- Job: closes the back of a robot's chest and carries what the crew touches: stop button, main switch and charging socket. It also carries a 40 × 40 × 10 mm fan that blows outward.
- Datum: the chest's mid-plane; x sideways, y back, z up from the waist axis.
- Frame: rear face at y = 24, with M3 threads at x = ±52, z = 133 and 303.5.
- Side shells: they meet this piece at x = ±66. The curved skin that they share with it lies 84 mm back in the middle and 79 mm back at these joints at z = 160 to 220, and falls away above and below.
- Front shells: they meet this piece at y = 8, at the foot and the neck, where the chest is less than 132 mm wide.
- Inside: a power board with its rear face at y = 58, from z = 151 to 215.
- The three panel units have M16 × 1 necks with flats 14.8 mm apart and 19 mm nuts.
- Two 6 mm leg cables leave at x = ±38, z = 94, in grommets for a 12 mm hole in a 2 mm wall. They should stay plugged in when the piece comes off.
- Indoors; 100 a year.

A doubly curved skin with flat seats, wells and bosses would need a costly mould, and 100 a year don't pay for one. I print it in PA12 powder, with a 2.5 mm wall.

The power board decides the places. Button, switch and socket sit above it, at z = 252 and 286, and the fan below it at z = 116, so nothing behind the skin meets the board.

Panel nuts need flat ground, so each unit has its own pad in the curved wall. The openings carry two flats, which keep the units from turning. The nuts of switch and socket lie in 30 mm wells on the inside, which take a 19 mm socket wrench. Five slots, 4 mm wide, let the fan's air out. The fan's rear face, at y = 64, stands 6 to 16 mm off the skin. Left open, the gap round it would have over three times the slots' area, and most of the air would turn back into the chest. So a square duct, 40 mm outside with a 2 mm wall, runs from the skin to the fan's face.

At each leg cable a flat 2 mm web holds the grommet. A 7 mm slot runs from it to the lower edge, so the plate lifts off over the 6 mm cable. Four bosses reach in to the frame.

The part in FreeCAD (millimetres):

```python
"""Back plate. Holds the stop button, the main switch, the charging socket and the fan"""

import math
import FreeCAD as App
import Part
from FreeCAD import Vector


def both(half):
    """The corners of a symmetric outline from those of its one half."""
    return [*half, *((-u, *rest) for u, *rest in reversed(half) if u)]


CLEARANCE = {2: 2.4, 3: 3.4, 4: 4.5, 5: 5.5, 6: 6.6}
COUNTERBORE = {2: 4.4, 3: 6.2, 4: 8, 5: 9.5, 6: 11}
WALL, BOSS, BOSS_GRIP, SEAM = 2.5, 9, 3, 0.6  # printed covers
CHEST_HALF = 24
STOP_Z = 252
STOP_SEAT = (75, 83)
FAN_Z = 116
FAN_Y = 64
FAN, DUCT_WALL = 40, 2  # the duct is as wide as the fan
SWITCH_X, SWITCH_Z, SWITCH_SEAT, NUT_WELL, PANEL_THREAD, PANEL_FLATS = 30, 286, (73, 76), 30, 16, 14.8  # main switch, and the charging socket beside it
FAN_SCREWS = [(16, FAN_Z + 16), (-16, FAN_Z - 16)]
BACK_SCREWS = both([(52, 303.5), (52, 133)])
CHEST_SHELL = [(72, -58, 58, -58, 56, 3), (90, -78, 78, -72, 70, 3.2), (120, -96, 96, -82, 80, 3.5), (160, -106, 106, -86, 84, 3.5), (220, -108, 108, -86, 84, 3.5),
               (265, -110, 110, -77, 79, 3.5), (300, -101, 101, -58, 66, 3.2), (324, -76, 76, -43, 52, 2.8), (342, -40, 40, -30, 36, 2.4)]
PANEL_HALF = 66
CHEST_SPLIT = 8
GROMMET = (12, 16)
GUIDES = {"leg grommet": App.Placement(Vector(38, 69, 94), App.Rotation(Vector(1, 0, 0), -130))}


def panel(plane, u0, u1, v0, v1, start, end):
    """A block between two heights over a plane."""
    return Part.makeBox(u1 - u0, v1 - v0, end - start, Vector(u0, v0, start)).transformed(plane.toMatrix())


def discs(plane, d, spots, start, end):
    """Cylinders between two heights over a plane."""
    return [Part.makeCylinder(d / 2, end - start, Vector(u, v, start)).transformed(plane.toMatrix()) for u, v in spots]


def oval(plane, u, v, across, along, start, end):
    """A block with round ends, lying along the plane's X."""
    a = along - across
    corners = [Vector(u - a, v - across, start), Vector(u + a, v - across, start), Vector(u + a, v + across, start), Vector(u - a, v + across, start)]
    wire = Part.Wire([
        Part.LineSegment(corners[0], corners[1]).toShape(),
        Part.Arc(corners[1], Vector(u + along, v, start), corners[2]).toShape(),
        Part.LineSegment(corners[2], corners[3]).toShape(),
        Part.Arc(corners[3], Vector(u - along, v, start), corners[0]).toShape(),
    ])
    return Part.Face(wire).extrude(Vector(0, 0, end - start)).transformed(plane.toMatrix())


def spline(points, first, last):
    """A cubic through points at even parameters, with the given derivatives at its ends."""
    count = len(points) - 1
    slopes, ratios = [first], [0]
    for i in range(1, count):
        ratio = 1 / (4 - ratios[-1])
        slopes.append(((points[i + 1] - points[i - 1]) * 3 - slopes[-1]) * ratio)
        ratios.append(ratio)
    slopes.append(last)
    for i in range(count - 1, 0, -1):
        slopes[i] = slopes[i] - slopes[i + 1] * ratios[i]
    after = [p + m * (1 / 3) for p, m in zip(points, slopes)]
    before = [p - m * (1 / 3) for p, m in zip(points, slopes)]
    poles = [points[0], after[0], *(after[i] * 2 - before[i + 1] for i in range(1, count)), before[-1], points[-1]]
    curve = Part.BSplineCurve()
    curve.buildFromPolesMultsKnots(poles, [4] + [1] * (count - 1) + [4], [float(k) for k in range(count + 1)], False, 3)
    return curve.toShape()


def section(z, x0, x1, y0, y1, n, mid):
    """The outline at height z: x0 to x1 wide at depth mid, y0 to y1 deep. n: 2 an ellipse, 6 nearly square."""
    x, half, edges = (x0 + x1) / 2, (x1 - x0) / 2, []
    for way, deep in ((1, y1 - mid), (-1, y0 - mid)):
        turns = [k * math.pi / 400 for k in range(401)]
        rise = [abs(math.sin(t)) ** (2 / n) if 0 < k < 400 else 0 for k, t in enumerate(turns)]
        fine = [Vector(x + way * half * math.copysign(abs(math.cos(t)) ** (2 / n), math.cos(t)), mid + deep * r, z) for t, r in zip(turns, rise)]
        run = [0]
        for a, b in zip(fine, fine[1:]):
            run.append(run[-1] + (b - a).Length)
        points, i = [fine[0]], 0
        for k in range(1, 12):
            s = run[-1] * k / 12
            while run[i + 1] <= s:
                i += 1
            points.append(fine[i] + (fine[i + 1] - fine[i]) * ((s - run[i]) / (run[i + 1] - run[i])))
        points.append(fine[-1])
        slope = math.copysign(run[-1] / 12, deep)
        edges.append(spline(points, Vector(0, slope, 0), Vector(0, -slope, 0)))
    return Part.Wire(edges)


def even(rows):
    """Rows at even steps, on curves that pass through the given ones and never overshoot them."""
    steps = [math.hypot(b[0] - a[0], max(abs(v - u) for u, v in zip(a[1:5], b[1:5]))) for a, b in zip(rows, rows[1:])]
    rates = [[(v - u) / h for u, v in zip(a, b)] for a, b, h in zip(rows, rows[1:], steps)]
    slopes = [rates[0], *([2 * p * q / (p + q) if p * q > 0 else 0 for p, q in zip(a, b)] for a, b in zip(rates, rates[1:])), rates[-1]]
    out, count = [], min(max(round(sum(steps) / 15), 20), 40)
    for i in range(count):
        s, k = i * sum(steps) / (count - 1), 0
        while k < len(steps) - 1 and s > steps[k]:
            s, k = s - steps[k], k + 1
        t, h = s / steps[k], steps[k]
        out.append([(1 + 2 * t) * (1 - t) ** 2 * a + t * (1 - t) ** 2 * h * p + t * t * (3 - 2 * t) * b + t * t * (t - 1) * h * q
                    for a, b, p, q in zip(rows[k], rows[k + 1], slopes[k], slopes[k + 1])])
    return out


def sculpted(rows, wall=0.0):
    """A smooth upright solid through rows, or with wall the room inside it, which runs out at both ends."""
    rows = [(*r, (r[3] + r[4]) / 2) for r in rows]
    near = [(rows[max(k - 1, 0)], rows[min(k + 1, len(rows) - 1)]) for k in range(len(rows))]
    rows = [(r[0], *(r[i] + wall * math.hypot(1, (b[i] - a[i]) / (b[0] - a[0])) * (1 if i % 2 else -1) for i in range(1, 5)), *r[5:]) for r, (a, b) in zip(rows, near)]
    if wall:
        rows[0] = (rows[0][0] - 1, *rows[0][1:])
        rows[-1] = (rows[-1][0] + 1, *rows[-1][1:])
    return Part.makeLoft([section(*r) for r in even(rows)], True, False, False, 8)


def back(y):
    """The upright plane at y, seen from behind."""
    return App.Placement(Vector(0, y, 0), App.Rotation(Vector(-1, 0, 0), Vector(0, 0, 1), Vector(0, 1, 0), "XYZ"))


def posts(plane, spots, height=120):
    """Screw bosses, to be left standing in a cover's room."""
    return discs(plane, BOSS, spots, 0, height)


def fan_duct():
    """Leads the fan's air to the slots. Like the bosses, it is left standing in the plate's room."""
    outside, inside = (panel(back(0), -width / 2, width / 2, FAN_Z - width / 2, FAN_Z + width / 2, FAN_Y, 100) for width in (FAN, FAN - 2 * DUCT_WALL))
    return outside.cut(inside)


def panel_neck(u, v, play=0):
    """The threaded neck of a 16 mm panel unit, with the two flats that keep it from turning."""
    neck = discs(back(0), PANEL_THREAD + play, [(u, v)], 60, 100)[0]
    flats = (PANEL_FLATS + play) / 2
    return neck.common(panel(back(0), u - flats, u + flats, v - PANEL_THREAD, v + PANEL_THREAD, 50, 110))


def grommet_seat(plate, plane):
    """A flat web in a curved wall."""
    centre = [(0, 0)]
    plate = plate.fuse(discs(plane, GROMMET[1] + 6, centre, -5, 5)).removeSplitter()
    for start, end in ((1, 8), (-8, -1)):
        plate = plate.cut(discs(plane, GROMMET[1] + 1, centre, start, end))
    return plate.cut(discs(plane, GROMMET[0], centre, -1, 1))


fixing, half = back(CHEST_HALF), PANEL_HALF - SEAM
upright = back(0)

# The part of the chest's shell that lies behind the panel, with its bosses
plate = sculpted(CHEST_SHELL).common(panel(upright, -half, half, 0, 400, CHEST_SPLIT, 100))
room = sculpted(CHEST_SHELL, WALL).cut([*posts(fixing, BACK_SCREWS), *posts(back(FAN_Y), FAN_SCREWS), fan_duct()])
plate = plate.cut(room)

switches = both([(SWITCH_X, SWITCH_Z)])
plate = plate.fuse([*discs(upright, 30, [(0, STOP_Z)], *STOP_SEAT),
                    *discs(upright, NUT_WELL + 2 * WALL, switches, SWITCH_SEAT[0] - 12, SWITCH_SEAT[1])]).removeSplitter()
plate = plate.cut(discs(upright, NUT_WELL, switches, 50, SWITCH_SEAT[0]))  # takes a 19 mm socket
plate = plate.cut(discs(upright, 24, switches, SWITCH_SEAT[1], 100))
plate = plate.cut([panel_neck(u, v, 0.3) for u, v in ((0, STOP_Z), *switches)])
plate = plate.cut([oval(upright, 0, FAN_Z + rise, 2, 11, 60, 100) for rise in range(-14, 15, 7)])
plate = plate.cut(discs(back(FAN_Y), 2.3, FAN_SCREWS, 0, 7))

left = GUIDES["leg grommet"]
for seat in (left, App.Placement(Vector(-left.Base.x, left.Base.y, left.Base.z), left.Rotation)):
    plate = grommet_seat(plate, seat)
    plate = plate.cut(panel(seat, -3.5, 3.5, 0, 45, -15, 15))  # the plate comes off with the cable left plugged in

# Clearance holes over the face that is screwed down, counterbored from the grip up
plate = plate.cut(discs(fixing, CLEARANCE[3], BACK_SCREWS, 0, BOSS_GRIP))
plate = plate.cut(discs(fixing, COUNTERBORE[3], BACK_SCREWS, BOSS_GRIP, 80))

result = plate.removeSplitter()
Part.show(result)
```
